The mast's fixed outer tube is bolted down at its foot and needs a second hold under the body's roof, 305 mm higher. The body frame is lowered over the mast first, so whatever holds the tube must be added afterwards.

From the mast's axis: the tube is 170 mm across, and the collar already fixed on its top is 176 mm. Two 20 mm square aluminium tubes cross the body, centred 105 mm in front and 105 mm behind. Each has four M4 threads in its top face, at ±45 and ±100 mm sideways. Frame and mast may miss each other by up to 1 mm. Above the cross tubes 20 mm are free.

Wind on the raised mast makes 305 Nm at most. If the foot gave nothing, that would be 1 kN here, from any side. The place is dry. We build 30 robots a year.

A closed ring that fits the tube couldn't be added once the frame stands round the mast, as it wouldn't pass the collar, so two equal halves close on the tube from front and rear. Each is laser-cut from 10 mm 6061 plate, which lies flat on the cross tube and leaves half the free height for screw heads.

The half-round is cut to 170.4 mm, and each half stops 0.5 mm short of the middle. The halves therefore meet the tube before they meet each other.

To take up the 1 mm between frame and mast, the four holes are 6.5 mm for M4 screws, which lets a half shift 1.25 mm each way. The half-round starts 0.2 mm clear of the tube, so at the full 1 mm one of the halves has to move 1.2 mm to touch it. Holes of 6 mm would give 1 mm, which is 0.2 mm too little. Washers 12 mm across still cover the 6.5 mm holes. Each half is pushed against the tube and then tightened under heavy washers. Friction holds it: at roughly 2.5 kN a screw and a friction of 0.15, four screws give 1.5 kN against the 1 kN asked.

The plate is 230 mm wide and keeps about 30 mm of metal round the tube at its narrowest.

The model, in CadQuery:

```python
"""Mast steady. One of two halves that hold the outer tube under the roof; its wide holes let it be set against the tube."""

import cadquery as cq

STEADY_Y = 105
STEADY_T = 10
STAGES = 5
MAST_D = [170 - 20 * n for n in range(STAGES + 1)]


def block(x0, x1, y0, y1, z0, z1, r=0):
    """A rectangle with corners of radius r, extruded from z0 to z1."""
    body = (
        cq.Workplane("XY", origin=((x0 + x1) / 2, (y0 + y1) / 2, z0))
        .rect(abs(x1 - x0), abs(y1 - y0))
        .extrude(z1 - z0)
    )
    return body.edges("|Z").fillet(r) if r else body


STEADY_SCREWS = [(x, STEADY_Y) for x in (-100, -45, 45, 100)]

result = (
    block(-115, 115, 0.5, STEADY_Y + 11, 0, STEADY_T, 5)
    .cut(cq.Workplane("XY").circle((MAST_D[0] + 0.4) / 2).extrude(STEADY_T))
    .faces(">Z")
    .workplane(origin=(0, 0, STEADY_T))
    .pushPoints(STEADY_SCREWS)
    .hole(6.5)
)
```
